Each end of a tricycle's front hub needs a cover that centres the wheel on its crank and closes the hub. Taking the hub's end face and axis as datum, the PP hub is 56 mm across with a recess 50.4 mm wide and 5 mm deep, a screw boss with a 3.4 mm pilot hole on the recess floor at 17.5 mm radius, and opposite it at 16 mm, at one end of the hub only, a moulding post that ends level with the face plus a 0.5 mm stub; a 13 mm sleeve in two halves, which must be held closed on the crank rod, stands out 11 mm, and a fixed bearing block begins at 14 mm. A cover carries about 130 N across the axis and light side thrust against the block, outdoors, and 120,000 a year are needed, two to a tricycle.

One PP moulding can do all three jobs. Its spigot fits the 50.4 mm recess with 0.08 mm of interference, and its 12.92 mm bore squeezes the split sleeve shut, so wheel, sleeve and rod share one centre. The bore grips over 5.4 mm: 130 N on 12.9 × 5.4 mm is 1.9 MPa.

Press fits this light lie within moulding scatter, so a 4.2 mm tapping screw into the boss secures the cover. Its head sits in a well. The outside is a low dome from a 56 mm rim, flush with the hub. A ring-shaped nose rises from it to 13.2 mm and leaves 0.8 mm to the bearing block; it takes the side thrust on a plain face. Under the dome the cover is hollow, with walls of about 2 to 2.7 mm, and it clears the moulding post's stub by more than a millimetre. The mould parts at the rim, and its halves meet in the bore.

The model, in FreeCAD:

```python
"""Hub cover. Pressed onto the split sleeve and into the hub, it centres the wheel; its nose runs against the bearing block."""

from math import radians, tan

import FreeCAD as App
import Part
from FreeCAD import Vector

WALL = 2.4
TIGHT = 0.08
LEG_Y = 56
SLEEVE_D = 13
BLOCK_L = 36
FRONT_HUB_R = 28
FRONT_HUB_HALF = 24
SPIGOT = 5
HUB_SCREW_X = 17.5


def rod(at, way, d, length, draft=0):
    """A round bar or hole from a point; with draft it widens along the way."""
    at, way = Vector(*at), Vector(*way)
    if draft:
        return Part.makeCone(d / 2, d / 2 + length * tan(radians(draft)), length, at, way)
    return Part.makeCylinder(d / 2, length, at, way)


def turned(points):
    """An outline of (radius, z), revolved about z."""
    outline = Part.makePolygon([Vector(r, 0, z) for r, z in points + points[:1]])
    return Part.Face(outline).revolve(Vector(0, 0, 0), Vector(0, 0, 1), 360)


seat, nose, bore = FRONT_HUB_R - 2.8 + TIGHT / 2, LEG_Y - BLOCK_L / 2 - FRONT_HUB_HALF - 0.8, (SLEEVE_D - TIGHT) / 2

cover = turned([(seat - 2, -SPIGOT), (seat - 0.4, -SPIGOT), (seat, -WALL), (seat, 0.2), (FRONT_HUB_R, 0.2), (FRONT_HUB_R, 1.7), (FRONT_HUB_R - 2, 3), (12, 5),
                (11.6, nose), (9.4, nose), (9.2, 6.6), (bore, 6.6), (bore, 1.2), (bore + 0.6, 0.6), (8.8, 0.6), (9, 2.6), (11, 2.5), (seat - 2.3, 0.8)])
cover = cover.fuse(rod((HUB_SCREW_X, 0, -SPIGOT), (0, 0, 1), 12.4, SPIGOT + 2.8, 1))  # screw well
cover = cover.cut(rod((HUB_SCREW_X, 0, WALL - SPIGOT), (0, 0, 1), 8.6, 10, 1))
cover = cover.cut(rod((HUB_SCREW_X, 0, -SPIGOT), (0, 0, 1), 4.5, WALL))

result = cover.removeSplitter()
Part.show(result)
```
